Each rotor motor of a cargo drone stands on a flat part that ties it to two tube clamps below. Datum: rotor axis; x along the arm.

- Motor on top: four M6 on a 62 mm circle, at 45°. Its turning shaft end, 25 mm across, reaches 5 mm below the motor's face.
- Clamps below, from x ±53 to ±67: M5 threads at x ±60, y ±18. Screw heads 8.5 mm across and 5 high stand on them at x ±60, y 31.
- Motor controller below: M4 threads at x ±46, y 50. Three 6 mm wires rise at y 47, x −9, 0 and 9.
- Electronics up to y ±56, potted against wet, need a roof.
- Loads: 580 N thrust and 34 N m torque at full speed, and rocking twice a turn: 47 N m in cruise, 80 for seconds at full speed.
- 400 a year, outdoors.

The rocking repeats millions of times, so fatigue sets the thickness. Carried to the clamps it is 47 N m / 0.12 m = 392 N a side. At the motor's screws, 38 mm further in, that bends a section about 95 mm wide. With 6 mm of 7075 it gives 26 MPa, before the holes raise it. At 4 mm it would be 59 MPa, too near what this alloy endures. Full speed's 80 N m give 44 MPa at 6 mm, but only for seconds.

The part is flat, so it is laser-cut: 136 × 122 mm with cut corners, which covers clamps and electronics. Screw and bolt holes are drilled in a jig, because a drilled wall resists fatigue better than a laser-cut one.

A 36 mm centre hole clears the turning shaft end. Two 9.5 mm holes let the clamps' screw heads sit inside the thickness. A 32 mm notch passes the three wires. Three 14 mm slots take out weight away from the motor's screws. The one at y −47 and the notch lie over the electronics, so some rain gets through this roof, and only the potting keeps it out of them. As drawn, the part misses that need: the slot at y −47 must be left out, which adds 16 g, and the notch closed round the wires with a slit rubber plug.

CAD program (FreeCAD, mm):

```python
"""Motor plate."""

import math
import FreeCAD as App
import Part
from FreeCAD import Vector

CLEAR = {3: 3.4, 4: 4.5, 5: 5.5, 6: 6.6, 8: 9.0}
SIDES = (1, -1)
CORNERS = ((1, 1), (-1, 1), (-1, -1), (1, -1))
ARM_ANGLES = (225, 315, 45, 135)
CLAMP_BOLT_AT = 31
POD_CLAMP_AT = 60
POD_SCREW_AT = 18
POD_BOLT_HOLE = 9.5
PLATE_T = 6
PLATE_HALF = (68, 61)
PLATE_CUT = (8, 21)
PLATE_HOLE = 36
ESC_SCREW_AT = (46, 50)
PHASE_AT = 47
PHASE_NOTCH = (32, 40)
BASE_PCD = 62


def rounded_prism(corners, r):
    """A plate-thick prism on (x, y) corners, its upright edges rounded."""
    points = [Vector(x, y, 0) for x, y in corners]
    prism = Part.Face(Part.makePolygon(points + points[:1])).extrude(Vector(0, 0, PLATE_T))
    upright = [e for e in prism.Edges if e.BoundBox.ZLength > PLATE_T / 2]
    return prism.makeFillet(r, upright)


def slot(length, width, x, y, angle=0):
    """A plate-thick slot of the given overall length, centred on (x, y)."""
    r = width / 2
    h = length / 2 - r
    wire = Part.Wire([
        Part.LineSegment(Vector(-h, -r, 0), Vector(h, -r, 0)).toShape(),
        Part.Arc(Vector(h, -r, 0), Vector(h + r, 0, 0), Vector(h, r, 0)).toShape(),
        Part.LineSegment(Vector(h, r, 0), Vector(-h, r, 0)).toShape(),
        Part.Arc(Vector(-h, r, 0), Vector(-h - r, 0, 0), Vector(-h, -r, 0)).toShape(),
    ])
    solid = Part.Face(wire).extrude(Vector(0, 0, PLATE_T))
    solid.Placement = App.Placement(Vector(x, y, 0), App.Rotation(Vector(0, 0, 1), angle))
    return solid


def corners_of(x, y):
    return [(a * x, b * y) for a, b in CORNERS]


def drill(shape, d, places):
    """Holes right through."""
    return shape.cut([Part.makeCylinder(d / 2, PLATE_T + 2, Vector(x, y, -1)) for x, y in places])


def diagonal(angle, radius):
    a = math.radians(angle)
    return radius * math.cos(a), radius * math.sin(a)


BASE_SCREWS = [diagonal(a, BASE_PCD / 2) for a in ARM_ANGLES]
POD_SCREWS = corners_of(POD_CLAMP_AT, POD_SCREW_AT)
POD_BOLTS = [(s * POD_CLAMP_AT, CLAMP_BOLT_AT) for s in SIDES]
ESC_SCREWS = [(s * ESC_SCREW_AT[0], ESC_SCREW_AT[1]) for s in SIDES]

(long, wide), (cut_x, cut_y) = PLATE_HALF, PLATE_CUT
plate = rounded_prism([p for a, b in CORNERS for p in [(a * long, b * (wide - cut_y)), (a * (long - cut_x), b * wide)][::a * b]], 4)

notch_x, notch_y = PHASE_NOTCH[0] / 2, wide - PHASE_NOTCH[1]
notch = rounded_prism([(a * notch_x, wide + b * notch_y) for a, b in CORNERS], 6)
slots = [slot(72, 14, 0, -PHASE_AT)]
slots += [slot(2 * CLAMP_BOLT_AT - 20, 14, s * (POD_CLAMP_AT - 16), 0, 90) for s in SIDES]
plate = plate.cut([notch] + slots)

plate = drill(plate, PLATE_HOLE, [(0, 0)])
plate = drill(plate, CLEAR[6], BASE_SCREWS)
plate = drill(plate, CLEAR[5], POD_SCREWS)
plate = drill(plate, POD_BOLT_HOLE, POD_BOLTS)
plate = drill(plate, CLEAR[4], ESC_SCREWS)

result = plate
Part.show(result)
```
